This is the dry housing of a small underwater vehicle; everything else hangs on it. Measure from the bow end face and the axis.

- **Ends:** faces 186 mm apart. On each stands a dome with a 90 mm flange and a spigot 81.8 mm across, 8 mm long, sealed by an 81 x 2.5 O-ring round the spigot.
- **Seats, all 43.4 mm from the axis:**
  - port and starboard: M10 studs at 50 and 90 mm
  - top: M10 sensor at 42, M16 boss at 70, M10 studs at 121 and 161
  - keel: M6 screws at 133 and 151
- **Face O-rings:** 12 x 1.5 at M10, 18 x 1.5 at M16, 8 x 1.5 at M6. All threads are in parts inside, whose backs have 41 mm radius.

Outside pressure is 0.76 MPa, in salt water at 0 to 50 °C. We need 200 a year.

Starting from 6061-T6 tube saves most of the boring, and black anodising protects it from salt. The 82 mm bore suits both the spigots and the 41 mm backs.

Each dome's O-ring sits in a bore groove 85.6 mm across and 3.3 mm wide. The gap to the spigot is 1.9 mm, so the 2.5 mm cord is squeezed 24 %.

Outside I keep 90 mm, flush with the flanges, for a 4 mm wall. That thickness is for the seats: flats milled 1.6 mm deep leave 2.4 mm, and face grooves 1.2 mm deep leave 1.2 mm. There the pressure gives 0.76 x 43.4 / 1.2 = 27 MPa. Even tripled at a hole, that is about a third of yield.

The flats come out 23.8 mm wide, enough for the boss's groove at 21.8 mm. Holes are plain, 10.2, 16.2 and 6.4 mm, as the threads lie inside. Two fine grooves run round the outside near the ends.

The model, in build123d:

```python
"""Hull tube. Its z runs aft from the bow end face, its y up; sizes named _y are places along z."""

from build123d import *

well_y = 70  # the M16 boss
lead_in = 0.4  # chamfer on the outer edges of both ends
edge_break = 0.2  # on the seams' edges, which a hand meets
seam_w, seam_depth = 0.6, 0.3  # the seams round the hull are turned grooves
hull_d, hull_bore, hull_l, hull_seam = 90, 82, 186, 7
hull_flat = 43.4  # from the axis, under studs and boss
top_flat, side_flat, keel_flat = (30, 173), (36, 104), (120, 164)  # where each begins and ends along z
dome_groove_d, dome_groove_y, dome_groove_w, hull_mouth = 85.6, 2, 3.3, 0.6  # in the bore, for an O-ring 81 x 2.5 round the dome's spigot
seal_depth = 1.2
ring_play = 0.2
stud_pitch = 40
pod_studs_y, block_studs_y = 70, 141  # middle of each pair of studs
sensor_y = 42
tray_y, tray_screw_pitch, tray_hole, tray_seal = 142, 18, 6.4, 8  # middle of the keel's two M6 screws; their pitch, holes and O-rings
stud_hole, stud_seal, boss_hole, boss_seal, seal_groove = 10.2, 12, 16.2, 18, 2  # holes, their O-rings' bores, groove width


def lathe_section(points):
    """Half section about z from (diameter, z) corners; a third number is the radius of the arc that leads to that corner."""
    flat = [(p[0] / 2, p[1], *p[2:]) for p in points]
    with BuildSketch(Plane.XZ) as section:
        with BuildLine():
            for a, b in zip(flat, flat[1:] + flat[:1]):
                if len(b) > 2:
                    RadiusArc(a[:2], b[:2], b[2])
                elif a[:2] != b:
                    Line(a[:2], b)
        make_face()
    return section.sketch


def drill(at, along, d, depth):
    """A round bar, or the room of a hole, from a point along a direction."""
    with BuildSketch(Plane(at, z_dir=along), mode=Mode.PRIVATE) as mouth:
        Circle(d / 2)
    return Solid.extrude(mouth.sketch.face(), Vector(along).normalized() * depth)


def face_groove(at, inward, ring_bore):
    """The room of an O-ring's groove in a flat face; the ring lies against its inner wall, as the water presses from outside."""
    inner = ring_bore - ring_play
    section = lathe_section([(inner, 0), (inner + 2 * seal_groove, 0), (inner + 2 * seal_groove, seal_depth), (inner, seal_depth)])
    return Plane(at, z_dir=inward).location * Solid.revolve(section.face(), 360, Axis.Z)


def box(x, y, z):
    return Solid.make_box(x[1] - x[0], y[1] - y[0], z[1] - z[0], Plane((x[0], y[0], z[0])))


def seam(d, z):
    """The room of a fine groove round a tube, with both edges broken."""
    flank = [(d - 2 * seam_depth, seam_w / 2), (d - 2 * edge_break, seam_w / 2), (d + 2 * edge_break, seam_w / 2 + 2 * edge_break)]
    return Solid.revolve(lathe_section([*[(x, z - half) for x, half in flank], *[(x, z + half) for x, half in flank[::-1]]]).face(), 360, Axis.Z)


def pair(middle, pitch):
    return middle - pitch / 2, middle + pitch / 2


HULL_PORTS = {  # the way that each flat looks: (place along z, hole, O-ring)
    (0, 1, 0): [(sensor_y, stud_hole, stud_seal), (well_y, boss_hole, boss_seal), *[(y, stud_hole, stud_seal) for y in pair(block_studs_y, stud_pitch)]],
    (1, 0, 0): [(y, stud_hole, stud_seal) for y in pair(pod_studs_y, stud_pitch)],
    (-1, 0, 0): [(y, stud_hole, stud_seal) for y in pair(pod_studs_y, stud_pitch)],
    (0, -1, 0): [(y, tray_hole, tray_seal) for y in pair(tray_y, tray_screw_pitch)],
}
HULL_END = [(hull_bore, dome_groove_y + dome_groove_w), (dome_groove_d, dome_groove_y + dome_groove_w), (dome_groove_d, dome_groove_y), (hull_bore, dome_groove_y),
            (hull_bore, hull_mouth), (hull_bore + 2 * hull_mouth, 0), (hull_d - 2 * lead_in, 0), (hull_d, lead_in)]

with BuildPart() as hull:
    revolve(lathe_section([*HULL_END, *[(d, hull_l - y) for d, y in HULL_END[::-1]]]), Axis.Z)
    add([seam(hull_d, y) for y in (hull_seam, hull_l - hull_seam)], mode=Mode.SUBTRACT)
    flats = [box((-20, 20), (hull_flat, 50), top_flat), box((-20, 20), (-50, -hull_flat), keel_flat), box((hull_flat, 50), (-20, 20), side_flat), box((-50, -hull_flat), (-20, 20), side_flat)]
    add(flats, mode=Mode.SUBTRACT)
    for way, ports in HULL_PORTS.items():
        for y, hole, seal in ports:
            mouth = Vector(way) * hull_flat + Vector(0, 0, y)
            add([drill(mouth, -Vector(way), hole, 8), face_groove(mouth, -Vector(way), seal)], mode=Mode.SUBTRACT)

result = hull.part
```
